- Closes one end of a magnet rotor and gives up metal where the rotor is balanced.
- Shaft: 28 mm; the plate has to stay put on it without a key, up to 2000 rpm.
- Core end: 53.2 across. Small dimples stand 0.3 proud of it on a radius of 16.5 and reach out to 17.25.
- Magnets on the core reach a diameter of 62.2. A glass band is wound over them and runs on over the plate's rim, for 2 mm.
- The plate lies across the ends of the magnets and must not short their field.
- Room: 64 mm bore around the rotor, less the band; 2.5 mm along the shaft at the front end, between the core and a shoulder.
- 24,000 a year.

Steel would bridge the magnets' poles, so the plate has to be non-magnetic. Of such metals brass is heavy, and a shallow drilling then removes a useful mass: flat-bottomed, 5 mm across and 2 deep, it takes 0.33 g and leaves 0.5 mm of plate outside the recess. A pointed drill would have to go 3 mm deep for that, through the plate and into the rotor, so the balancing is done with a flat-bottomed cutter. C260 also blanks cleanly, so the disc is stamped from 2.5 mm sheet.

The rim is 62.16 mm, just under the magnets, which lets the glass band run over it without a step. The bore is finished to 27.95 mm and grips the shaft with 0.05 mm of interference.

A recess 37 mm across and 0.4 deep faces the core. It clears the 0.3 mm dimples, so the plate bears flat on the iron outside them. The bore keeps a small chamfer on that side.

CAD program (build123d, mm):

```python
"""Balance plate. Closes the core, with a recess over its last dimples, and is drilled to balance the rotor"""

from build123d import *

CORE_D = 53.2
CORE_SEAT_D = 28
CORE_TIGHT = 0.05
PLATE_RECESS_D = 37
PLATE_RECESS = 0.4
MAGNET_T = 4.5
ROTOR_D = CORE_D + 2 * MAGNET_T
PLATE_T = 2.5
UP = (Align.CENTER, Align.CENTER, Align.MIN)

with BuildPart() as part:
    Cylinder(ROTOR_D / 2 - 0.02, PLATE_T, align=UP)
    Hole((CORE_SEAT_D - CORE_TIGHT) / 2)
    chamfer(part.faces().sort_by(Axis.Z)[0].inner_wires()[0].edges(), PLATE_RECESS + 0.3)
    Cone(PLATE_RECESS_D / 2 + PLATE_RECESS, PLATE_RECESS_D / 2, PLATE_RECESS, align=UP, mode=Mode.SUBTRACT)

result = part.part
```
